- Two of these prop an alternator's shelf between a mower's head and its engine deck.
- Datum: top rear edge of the head's cross tube; distances rearward and down.
- Head tube: 50 mm square, its rear face at 0, from 0 to 50 down.
- Shelf: 5 mm plate, underside at 0, reaching 117 rearward. Over the cheek that is not under the alternator's bracket, a 20 mm slot crosses it from 49 to 69 rearward.
- Deck tube: front face 230 rearward, from 89 to 139 down.
- Deck plate: underside 89 down, front edge 210 rearward.
- All these are welded steel.
- Load: a 6 kg alternator above the shelf, on a bracket that stands over one cheek; 230 N in a bump, and engine shake at 60 and 120 Hz.
- From that cheek's far face there are 10 mm to the alternator's face, the cheek's own thickness included.
- 300 a year.

Here stiffness counts, not strength: 230 N is little, but a soft shelf would let the alternator shake. A plate on edge, running from tube to tube, is the stiffest simple answer. I laser it from 4 mm S235, thin enough to stay 6 mm clear of the alternator.

The front edge is welded to the back of the head tube, the top edge carries the shelf for 113 mm, or 93 mm where the shelf's slot crosses it, and the rear edge meets the deck tube over its full height. Between them the plate slants down as a band about 124 mm deep, so it works mainly in its own plane.

The upper slope ends 4 mm ahead of the deck plate, which leaves that edge free. The lower corners are rounded, by 40 mm at the bend of the band. One flat shape serves both places.

CAD program (CadQuery, mm):

```python
"""Shelf cheek. Carries the shelf, from the head's tube down to the deck's front tube.

y runs rearward and z up; the head tube's top rear edge, the brief's datum, is at y = -655, z = 405.
"""

import cadquery as cq

ROTOR = (-890, 275)
BOX_TUBE = 50
DECK_Z = 320
DECK_T = 4
DECK_Y = (-445, 75)
SHELF_Z = 410
SHELF_T = 5
SHELF_Y = (-696, -538)
DECK_TUBES = [(y, DECK_Z - DECK_T - BOX_TUBE / 2) for y in (-190, -400)]
CHEEK_T = 4
HOOD_BACK = 185
HEAD_TUBE = (ROTOR[0] + HOOD_BACK + BOX_TUBE / 2, SHELF_Z - SHELF_T - BOX_TUBE / 2)
HEAD_TUBE_TOP = HEAD_TUBE[1] + BOX_TUBE / 2


def outline(corners):
    """A closed outline; a corner (u, v, r) is rounded."""
    points = [c[:2] for c in corners]
    sketch = cq.Sketch().polygon(points + points[:1])
    for corner in corners:
        if len(corner) > 2:
            nearest = cq.selectors.NearestToPointSelector((*corner[:2], 0))
            sketch = sketch.reset().vertices(nearest).fillet(corner[2])
    return sketch.reset()


front, rear = HEAD_TUBE[0] + BOX_TUBE / 2, DECK_TUBES[1][0] - BOX_TUBE / 2
cheek = (
    cq.Workplane("YZ")
    .placeSketch(outline([(front, HEAD_TUBE_TOP), (SHELF_Y[1] - 2, HEAD_TUBE_TOP, 6), (DECK_Y[0] - 4, DECK_Z - DECK_T), (rear, DECK_Z - DECK_T),
                          (rear, 250, 10), (-560, 250, 40), (front, 345, 20)]))
    .extrude(CHEEK_T)
)

result = cheek
```
